Please design the landing leg under the front port motor of a 1.8 kg quadcopter. Datum: the motor's axis at floor level, x aft, y to starboard, z up.

The motor sits on an arm with a round pad, 22 mm across, whose underside is at z 34.5. Four screw heads, 5.7 mm across and 1.65 mm high, hang below the pad on a 16 mm circle, at 26°, 116°, 206° and 296° from x toward y. On top of the arm lies a strut, underside at z 39.5 and 5 mm thick. It has 2.4 mm holes at x ±16.5, y 0, for M2 × 8 screws from above.

In a hard landing on the two front legs, 160 N is shared, so allow 80 N upward at the foot. The leg gets splashed. Quantity: 400 a year.

The leg has to reach past the arm to the strut's two holes, clear four screw heads and taper to a foot. PA12 powder printing makes that in one piece without a tool.

A cup 26 mm across and 4 mm deep bears on the arm's pad. Four wells, 6.4 mm wide and 2 mm deep, clear the 1.65 mm heads, so the load passes through the nylon between them. Two 6.4 mm bosses rise beside the pad to z 39.5 and hold M2 inserts 3 mm long, which the screws fill after passing the strut.

Below the cup the leg is a blade, 25 × 10 mm at the top and 8 × 2.4 mm at the floor. With its corners rounded the foot has 18 mm², so 80 N presses it to 4.4 MPa, far below the strength of PA12. The foot stands 7.4 mm outboard of the motor's axis, which widens the stance a little.

The model, in CadQuery:

```python
"""Port leg. Built about the front motor's axis."""

import cadquery as cq

CLEAR = {1.6: 1.8, 2: 2.4, 2.2: 2.6, 2.5: 2.9, 3: 3.2}  # clearance hole by screw
WELL = {1.6: 3.6, 2: 4.8, 2.2: 5, 2.5: 5.4, 3: 6.4}  # room for its head
INSERT_LENGTH = {1.6: 3, 2: 3, 2.5: 5, 3: 5}
FRONT_ARM_ANGLE = 71
ARM_Z = 34.5
ARM_T = 5
STRUT_Z = ARM_Z + ARM_T
LEG_SCREW_X, LEG_CUP_D, LEG_CUP_H, LEG_EAR_H, LEG_BOSS_D = 16.5, 26, 4, 3.5, 6.4
LEG_ROWS = [(31, -1, -0.5, 25, 10), (23, 0.5, -2.5, 23.6, 8.4), (15, 2.2, -4.5, 22, 7.5), (8, 3.8, -6.2, 20.4, 6.8), (4, 4.8, -7, 18.6, 6), (1.4, 5.4, -7.3, 14.4, 4.4), (0, 5.8, -7.4, 8, 2.4)]  # z, x and y from the motor, chord, thickness
MOTOR_PCD = 16


def level(z):
    return cq.Workplane("XY", origin=(0, 0, z))


def rounded(width, height, radius):
    return cq.Sketch().rect(width, height).vertices().fillet(radius).reset()


ears = [(-LEG_SCREW_X, 0), (LEG_SCREW_X, 0)]

sections = [rounded(chord, t, 0.45 * t).moved(cq.Location(cq.Vector(x, y, z))) for z, x, y, chord, t in LEG_ROWS]
blade = cq.Workplane(obj=cq.Solid.makeLoft([face.outerWire() for section in sections for face in section]))
cup = level(ARM_Z - LEG_CUP_H).circle(LEG_CUP_D / 2).extrude(LEG_CUP_H)
bar = (
    level(ARM_Z - LEG_EAR_H)
    .placeSketch(rounded(2 * LEG_SCREW_X + LEG_BOSS_D - 0.4, LEG_BOSS_D - 0.4, 2.9))
    .extrude(LEG_EAR_H)
)
bosses = (
    level(ARM_Z - LEG_EAR_H)
    .pushPoints(ears)
    .circle(LEG_BOSS_D / 2)
    .extrude(STRUT_Z - ARM_Z + LEG_EAR_H)
)
leg = blade.union(cup).union(bar).union(bosses)

# wells for the motor screws' heads; the cup bears on the arm between them
leg = (
    leg.copyWorkplane(level(ARM_Z))
    .polarArray(MOTOR_PCD / 2, FRONT_ARM_ANGLE + 45, 360, 4)
    .hole(WELL[3], 2)
)

# insert holes, with screw clearance below
leg = (
    leg.copyWorkplane(level(STRUT_Z))
    .pushPoints(ears)
    .cboreHole(CLEAR[2], 2 + 1, INSERT_LENGTH[2] + 1, ARM_T + 1)
)

result = leg
```
